A push rod slides in and out of a cylinder head, and this bush guides it.

Datum: the bush's inner end. The seat in the aluminium head is a 46 mm bore, 27 mm deep, which ends at a shoulder with a 41 mm hole. A 3 mm grease passage enters the seat from one side, 21.5 mm from the datum. The bush may arrive at any angle, and grease must still reach the rod.

The rod is hard-chromed steel, just under 40 mm, and moves at up to 250 mm/s over 200 mm. It does not turn. An outside guide carries the customer's side loads, so the bush sees little more than the weight of the parts. A wiper in front keeps most dust out. Grease is added by hand at service. Yearly quantity: 600.

Grease has to get from one fixed passage to the whole rod, whatever the bush's angle. So a groove runs round the outside at 21.5 mm, two 3 mm holes go through the wall, and a second groove runs round the bore. Both grooves are 4 wide and about 0.8 deep. With a wall of 3 mm, 1.4 mm is left between them.

I choose phosphor bronze, which runs well on chrome with only occasional grease, and turn outside, bore and grooves in one chucking so that they are concentric.

The outside is 46.05 mm, a 0.05 mm press fit that needs no other fastening. Pressing closes the bore, so I turn it to 40.03 and expect 40.00 in place. The length fills the seat, 27 mm, for the longest guide. A 0.5 mm chamfer on the leading end starts it straight.

CAD program (build123d, mm):

```python
"""Rod bush. Grease reaches the rod by a groove outside, two holes and a groove inside"""

from build123d import *

cover_h, plate_t, block_h, barrel_l, flange_t = 50, 16, 25, 310, 25
edge = 0.5
passage_d = 3
buffer_seat = 1
rod_d = 40
front_spigot = 10
bush_d, bush_l, bush_tight, grease_groove_w, grease_groove_h = 46, 27, 0.05, 4, 0.8
bush_bore = rod_d + 0.03  # pressing closes it to the rod's nominal size
z_plate = cover_h
z_block = z_plate + plate_t
z_barrel = z_block + block_h
z_flange = z_barrel + barrel_l
z_bush = z_flange - front_spigot + buffer_seat


def section(*corners):
    """The half section of a round piece, from (diameter, height) corners."""
    with BuildSketch(Plane.XZ) as half:
        with BuildLine():
            Polyline(*[(d / 2, z) for d, z in corners], close=True)
        make_face()
    return half.sketch


grease_z = z_flange + flange_t / 2 - z_bush

d, low, high = bush_d + bush_tight, grease_z - grease_groove_w / 2, grease_z + grease_groove_w / 2
with BuildPart() as bush:
    revolve(section((bush_bore + 2 * edge, 0), (d, 0), (d, bush_l - edge), (d - 2 * edge, bush_l), (bush_bore, bush_l), (bush_bore, edge)), Axis.Z)
    revolve(section((d, low), (d, high), (bush_d - 2 * grease_groove_h, high), (bush_d - 2 * grease_groove_h, low)), Axis.Z, mode=Mode.SUBTRACT)
    with Locations((0, 0, grease_z)):
        Cylinder(rod_d / 2 + grease_groove_h, grease_groove_w, mode=Mode.SUBTRACT)
        Cylinder(passage_d / 2, d + 2, rotation=(90, 0, 0), mode=Mode.SUBTRACT)

result = bush.part
```
